- Passes a gear motor's torque to the turning wrist tube of an underwater arm, inside its dry space.
- Torque: 8 N m, 8.8 N m at peak, in both directions at 10 rpm.
- Datum: the wrist tube's end face.
- Motor side: an 8 mm shaft, 7 mm over its flat, ends 4 mm before the datum. The motor's boss ends 21.5 mm before it.
- Tube side: a 12 mm bore, 16 mm deep.
- A hardened pin, 5 mm thick, crosses tube and hub 8.5 mm beyond the datum.
- A fixed bore of 22 mm surrounds the space before the datum.
- Two a year.

The motor's small flat is the hard spot. Over 16 mm of length and half a flat of 2.65 mm, 8.8 N m presses with up to 3 × 8,800 / (16 × 2.65²) = 235 MPa. Aluminium would have no margin there, so the hub is turned from quenched and tempered 42CrMo4 and blackened.

A body of 16 mm grips the shaft and turns freely in the 22 mm bore. It is 20 mm long and stays 1.5 mm off the motor's boss. A 12 mm spigot, 15 mm long, enters the tube, and the shoulder between them rests on the tube's face.

The D-shaped hole is 17 mm deep. Behind it the bore widens to 8.5 mm and runs out at the far end, so a broach can go right through. That leaves 1.75 mm of wall at the cross pin, where the peak torque presses with about 100 MPa.

The model, in build123d:

```python
"""Drive hub. Quenched and tempered steel takes the motor shaft's flat; a cross pin passes the torque to the wrist tube.

z runs from the motor into the wrist tube, whose end face, the datum, lies at z = 200.
"""

import math
from build123d import *

LEAD = -0.5  # lead-in chamfer; in an outline a negative edge is a chamfer and a positive one a radius
TIGHT = 0.02  # comes off the hole of a pressed pin, bush or bearing
WALL_S = (176, 202)
ROLL_MOTOR = (36, 110, 22, 28, 8, 7, 20)
STUB = (20, 200)
DRIVE_HUB, HUB_SPIGOT = (16, 180), (12, 215)  # diameter and end station of the hub's body and of its spigot
HUB_PILOT, HUB_RELIEF = 6, 8.5  # the broach goes right through the hub
STOP_PIN = (5, 30, 20)
STOP_S = 208.5
STOP_AT = 315
WRIST_POSE = 30
X, Y, Z = Vector(1, 0, 0), Vector(0, 1, 0), Vector(0, 0, 1)
UP_FROM, DOWN_FROM = (Align.CENTER, Align.CENTER, Align.MIN), (Align.CENTER, Align.CENTER, Align.MAX)


def at(point, out=Z, across=None):
    """A place whose z points out of the work: holes and screws go in against it."""
    out = Vector(out)
    return Location(Plane(point, across or (X if abs(out.normalized().X) < 0.9 else Y), out))


def polar(r, angle):
    return r * math.cos(math.radians(angle)), r * math.sin(math.radians(angle))


def radial(d, z, count, first=0):
    """Places round a tube of diameter d, for screws that point at its axis."""
    return [at((*polar(d / 2, a), z), polar(1, a), Z) for a in (first + 360 * k / count for k in range(count))]


def outline(corners, plane=Plane.XY):
    """A sketch through corners (x, y) or (x, y, edge)."""
    spots, ends = [Vector(c[0], c[1]) for c in corners], []
    for k, (corner, spot) in enumerate(zip(corners, spots)):
        edge = corner[2] if len(corner) > 2 else 0
        back, on = (spots[k - 1] - spot).normalized(), (spots[(k + 1) % len(spots)] - spot).normalized()
        half = math.radians(back.get_angle(on)) / 2
        setback = edge / math.tan(half) if edge > 0 else -edge
        crest = spot + (back + on).normalized() * (edge / math.sin(half) - edge) if edge > 0 else None
        ends.append((spot + back * setback, crest, spot + on * setback))
    with BuildSketch(plane) as sketch:
        with BuildLine():
            for k, (first, crest, last) in enumerate(ends):
                if (first - ends[k - 1][2]).length > 1e-6:
                    Line(ends[k - 1][2], first)
                if crest is not None:
                    ThreePointArc(first, crest, last)
                elif (last - first).length > 1e-6:
                    Line(first, last)
        make_face()
    return sketch.sketch


def section(steps):
    """The half section of a turned piece, through (diameter, z) or (diameter, z, edge)."""
    return outline([(s[0] / 2, *s[1:]) for s in steps], Plane.XZ)


def drill(places, d, depth, point=False):
    with Locations(*places):
        Cylinder(d / 2, depth, align=DOWN_FROM, mode=Mode.SUBTRACT)
    if point:
        with Locations(*[p * Pos(0, 0, -depth) * Rot(180, 0, 0) for p in places]):
            Cone(d / 2, 0, d / 2 / math.tan(math.radians(59)), align=UP_FROM, mode=Mode.SUBTRACT)


def d_hole(motor):
    """The corners of a broached hole for a gear motor's shaft, whose flat faces +x."""
    r, to_flat = motor[4] / 2 + 0.03, motor[5] - motor[4] / 2 + 0.03
    start = math.degrees(math.acos(to_flat / r))
    return [polar(r, start + (360 - 2 * start) * k / 24) for k in range(25)]


STUB_HOLE = WALL_S[0] + ROLL_MOTOR[6] + 1 - DRIVE_HUB[1]


def cross_pin(r):
    """Where the pin through the wrist tube and the hub goes in, 15 degrees off the way that the flat faces."""
    return radial(2 * r, STOP_S, 1, STOP_AT + WRIST_POSE)


def drive_hub_section():
    (d, back), (spigot, end) = DRIVE_HUB, HUB_SPIGOT
    return section([(HUB_PILOT, back), (d, back, LEAD), (d, STUB[1]), (spigot - 0.02, STUB[1]), (spigot - 0.02, end, LEAD), (HUB_RELIEF, end), (HUB_RELIEF, back + STUB_HOLE), (HUB_PILOT, back + STUB_HOLE)])


with BuildPart() as hub:
    revolve(drive_hub_section(), Axis.Z)
    extrude(outline(d_hole(ROLL_MOTOR), Plane.XY.offset(DRIVE_HUB[1])), STUB_HOLE, Z, mode=Mode.SUBTRACT)
    drill(cross_pin(HUB_SPIGOT[0] / 2), STOP_PIN[0] - TIGHT, HUB_SPIGOT[0])

result = hub.part
```
